A rack of roller chain on a carriage sticks out 495 mm past the front face of the last cross beam, and at the home position a sprocket presses down on that free tail. Give the tail some support from below.

The rack is carried by a tube 50.8 wide, 31.75 high and 3 thick, with its underside level with the cross beam's top. The cross beam is 88.9 high. The sprocket stands 435 mm in front of the beam's face and presses with up to 540 N. Its mesh has only 0.6 mm of clearance, so I'd like the tail to give less than half a millimetre. Free space below. Two per machine, 80 a year.

On its own the rack's tube has I = 68,200 mm⁴ and would sink 540 x 435³ / (3 x 210,000 x 68,200) = 1.0 mm under the sprocket, more than the mesh clearance. It needs a deeper partner.

I put a second tube under it, 38.1 wide, 57.15 high and 2 thick, which butts against the cross beam's face. It has I = 161,000 mm⁴. Even if the two only lie on each other, the sag falls to 0.3 mm; welded together they are stiffer. At 38.1 it fits within the flat underside of the wider tube and leaves a ledge on each side for the fillet weld. Its 57 mm height stays within the beam's 88.9.

The stay is 480 mm long and ends 15 short of the rack's tube. It is S235, sawn square, with both ends deburred; the front one stays open.

The part in OpenSCAD (millimetres):

```openscad
// Rack stay.

$fn = 96;

// Sections: outside width and height, wall thickness
CORNER = 1.5;  // a tube's outside corner radius, in walls
SILL = [50.8, 88.9, 3];
RACK_STAY = [38.1, 57.15, 2];
BREAK = 0.3;  // on cut edges that a hand meets, where the piece is too large to tumble
LINE_Y = 1320;  // centre line of the conveyor, and of the carriage at home
SPAN = 530;  // carriage's middle to its cross beams
RACK_FROM = 270;
LENGTH = LINE_Y - SPAN - SILL[0] / 2 - (RACK_FROM + 15);
eps = 0.01;

// A block with rounded corners, from z = from to z = to;
// r1 and r2 are its corner radii at the two ends, about the same centres.
module block(section, from, to, r1, r2) {
    inset = CORNER * section[2];
    x = section[0] / 2 - inset;
    y = section[1] / 2 - inset;
    hull()
        for (i = [-1, 1], j = [-1, 1])
            translate([i * x, j * y, from])
                cylinder(h = to - from, r1 = r1, r2 = r2);
}

// A tube along z, with the edges of both ends broken.
module hollow(section, length) {
    outer = CORNER * section[2];
    inner = (CORNER - 1) * section[2];
    difference() {
        hull() {
            block(section, 0, length, outer - BREAK, outer - BREAK);
            block(section, BREAK, length - BREAK, outer, outer);
        }
        block(section, -1, length + 1, inner, inner);
        block(section, -eps, BREAK + eps, inner + BREAK + eps, inner - eps);
        block(section, length - BREAK - eps, length + eps, inner - eps, inner + BREAK + eps);
    }
}

rotate([90, 0, 0])
    hollow(RACK_STAY, LENGTH);
```
